A fitter turns this part with a size 2 Pozidriv screwdriver to move a hung cabinet door sideways. It links two steel sheets in the hinge. Datum: the outer sheet's front face, on the axis of its hole.

- Outer sheet: 1.5 mm thick, with an 8.1 mm round hole.
- Inner sheet: 1.2 mm thick, 0.2 mm behind the outer one. It has a cross slot 2.8 mm wide and 8.2 mm long, square to the travel.
- Half a turn must slide the outer sheet by 5 mm.
- The door pulls along the travel with up to 35 N, and the setting must hold. Ribs keep the sheets apart, and they spring when squeezed together. A turning torque of about 0.5 N m suits the fitter.
- Room in front: 10 mm across and 2.4 mm high.
- It must never come loose. Indoor use; 2,000,000 a year.

Five millimetres from half a turn needs an offset of 2.5 mm, plus 0.1 mm for the play in hole and slot. The peg therefore stands 2.6 mm off the axis of an 8 mm journal. At 2.7 mm diameter it reaches 3.95 mm out, just inside the journal's 4 mm radius, so the part has no undercut and can be cold headed from C10C wire in three blows. It is nickel plated and stays soft enough to rivet.

The head is 9 mm across and 2 mm high. The journal ends 0.15 mm short of the outer sheet's back, so it never takes the clamping. Head and riveted tail, 4.7 mm across, squeeze the sheets until the cam turns at 0.5 N m. The door can turn it with only 35 N × 2.6 mm = 0.09 N m.

The cross recess is 2.7 mm deep, so it runs through the head into the journal.

CAD program (FreeCAD, mm):

```python
"""Side cam."""

import math

import FreeCAD as App
import Part
from FreeCAD import Vector

FIT = 0.1
SIDE_HEAD = 9
SIDE_HEAD_H = 2
CAM_EDGE_R = 0.2
SIDE_JOURNAL, SIDE_PEG, SIDE_RANGE = 8, 2.7, (-2 - FIT, 3 + FIT)
PEG_TAIL, PEG_TAIL_H = 2, 0.9  # the riveted tail is so much wider than the peg
RIB_H = 0.2
JOURNAL_SHORT, NIP = 0.15, 0.04  # the journal ends within its sheet; the tail is riveted until the cam turns at 0.5 N m
SIDE_THROW = (SIDE_RANGE[1] - SIDE_RANGE[0]) / 2
CROSS_SPAN, CROSS_W, CROSS_CORE, CROSS_DRAFT = 5.4, 1.3, 2.5, 2  # for a size 2 Pozidriv bit (ISO 8764), 2.3 wide at its tip
SIDE_CROSS_H = 2.7
TICK_SPAN, TICK_W, TICK_DEPTH = 5.8, 0.2, 0.08
ARM_T = 1.5
CARRIER_T = 1.2


def cross(z, inset=0):
    """The outline of the cross recess: four wings round a core."""
    span, side = CROSS_SPAN / 2 - inset, CROSS_W / 2 - inset
    core = CROSS_CORE / 2 - inset * math.tan(math.radians(22.5))  # keeps the slanted core sides parallel at the same inset
    wing = [(core, -side), (span, -side), (span, side), (core, side)]
    points = []
    for _ in range(4):
        points += [Vector(x, y, z) for x, y in wing]
        wing = [(-y, x) for x, y in wing]
    return Part.makePolygon(points + points[:1])


riveted = True
head = SIDE_HEAD
high = SIDE_HEAD_H
deep = SIDE_CROSS_H
journal = SIDE_JOURNAL
peg = SIDE_PEG
throw = SIDE_THROW
outer = ARM_T
inner = CARRIER_T

grip, tail = outer + RIB_H + inner - NIP, peg + PEG_TAIL
peg_length = grip if riveted else grip + PEG_TAIL_H * (tail / peg) ** 2

cam = Part.makeCylinder(head / 2, high)
cam = cam.makeFillet(CAM_EDGE_R, [e for e in cam.Edges if e.BoundBox.ZMin > high / 2])

journal_h = outer - JOURNAL_SHORT
parts = [
    Part.makeCylinder(journal / 2, journal_h, Vector(0, 0, -journal_h)),
    Part.makeCylinder(peg / 2, peg_length, Vector(throw, 0, -peg_length)),
]
if riveted:
    parts.append(Part.makeCylinder(tail / 2, PEG_TAIL_H, Vector(throw, 0, -grip - PEG_TAIL_H)))
cam = cam.multiFuse(parts).removeSplitter()

recess = Part.makeLoft(
    [cross(high), cross(high - deep, deep * math.tan(math.radians(CROSS_DRAFT)))],
    True,  # solid
    True,  # ruled
)
cam = cam.cut(recess)

# the fine ticks that mark a Pozidriv recess
for turn in (45, -45):
    tick = Part.makeBox(
        TICK_SPAN, TICK_W, TICK_DEPTH, Vector(-TICK_SPAN / 2, -TICK_W / 2, high - TICK_DEPTH)
    )
    tick.rotate(Vector(0, 0, 0), Vector(0, 0, 1), turn)
    cam = cam.cut(tick)

result = cam
Part.show(result)
```
